A toy-sized robot car has four short axles, 20,000 a year, each turning in a plastic gearbox with a wheel on its outer end. Measured from the axle's inner end, the bearings are 3.1 mm bores from 0 to 3 mm and from 10.5 to 14.5 mm. The first ends in a flat face, its bore chamfered to 3.7 mm. Between them a plastic gear with a 3.47 mm bore, lying from 3.9 to 10.4 mm, has to be fixed firmly. The wheel's socket is a hexagon 2.6 mm across flats, from 15 to 23 mm; three crush ribs in its last 2.2 mm grip the axle. Pupils push the wheel on with up to 60 N, and the gear's fit mustn't take that push. The wheel's middle is at 21.5 mm; its 51.4 mm tyre bears 3 N upward and 3 N sideways, and the torque is 0.075 N·m.

The gap between the inner bearing and the gear is 0.9 mm, just room for a flange 0.8 mm thick and 5 mm across. It stops the gear when that is pressed on. When a wheel is pushed on, it leans on the case's flat face: 60 N makes about 7 MPa there, and the gear feels nothing.

Turning the flange from 5 mm bar would waste most of the metal. At 20,000 a year I head it from wire of the bolt steel 23MnB4 instead: the flange is upset and the hexagon formed in the die. The gear's seat is 3.5 mm, 0.03 mm over its bore, and is knurled to carry the torque.

The journals are 3 mm. The hexagon, 2.5 mm across flats, measures 2.9 mm over its corners, so it passes through the outer bearing. It is also the weakest section: 3 × 6.7 + 3 × 25.7 = 97 N·mm bends it with about 60 MPa, little for this steel. Zinc plating keeps off rust, and chamfered ends help it into the bearing and the socket.

The part in CadQuery (millimetres):

```python
"""Axle. Its flange stops the gear, and passes the push on a wheel to the case."""

import math

import cadquery as cq

AXLE_D, AXLE_L, AXLE_CHAMFER = 3, 23, 0.3
AXLE_FLATS, HEX_L, GEAR_SEAT_D, FLANGE_D, FLANGE_T = 2.5, 8.2, 3.5, 5, 0.8  # the wheel's hexagon, the gear's seat and its shoulder
FLOOR = 1.5
HUB_FOOT = 3
WIDTH_A, WIDTH_B, WIDTH_C = 1.4, 1.7, 3.3  # teeth in the gearbox's three planes of gears; the axle's gear is in the third
RIM_GAP = 0.8
COLLAR_H = 0.4
END_PLAY = 0.1
THRUST = COLLAR_H + END_PLAY  # from a gear's face to what its collar bears on
PLANE_A = FLOOR + THRUST
PLANE_B = PLANE_A + WIDTH_A + RIM_GAP
PLANE_C = PLANE_B + WIDTH_B + RIM_GAP
SHOULDER = HUB_FOOT + END_PLAY + FLANGE_T


def axle_profile():
    """Radius and height: inner journal, flange, seat of the gear (its knurl isn't drawn), outer journal and wheel end."""
    r, seat, flange, seat_end = AXLE_D / 2, GEAR_SEAT_D / 2, FLANGE_D / 2, PLANE_C + WIDTH_C
    return [(0, 0), (r - AXLE_CHAMFER, 0), (r, AXLE_CHAMFER), (r, SHOULDER - FLANGE_T), (flange, SHOULDER - FLANGE_T), (flange, SHOULDER),
            (seat, SHOULDER), (seat, seat_end), (r, seat_end + THRUST), (r, AXLE_L - AXLE_CHAMFER), (r - AXLE_CHAMFER, AXLE_L), (0, AXLE_L)]


axle = cq.Workplane("XZ").polyline(axle_profile()).close().revolve(360, (0, 0, 0), (0, 1, 0))
around_hex = (
    cq.Workplane("XY", origin=(0, 0, AXLE_L))
    .circle(AXLE_D)
    .polygon(6, AXLE_FLATS / math.cos(math.pi / 6))
    .extrude(-HEX_L)
)

result = axle.cut(around_hex)
```
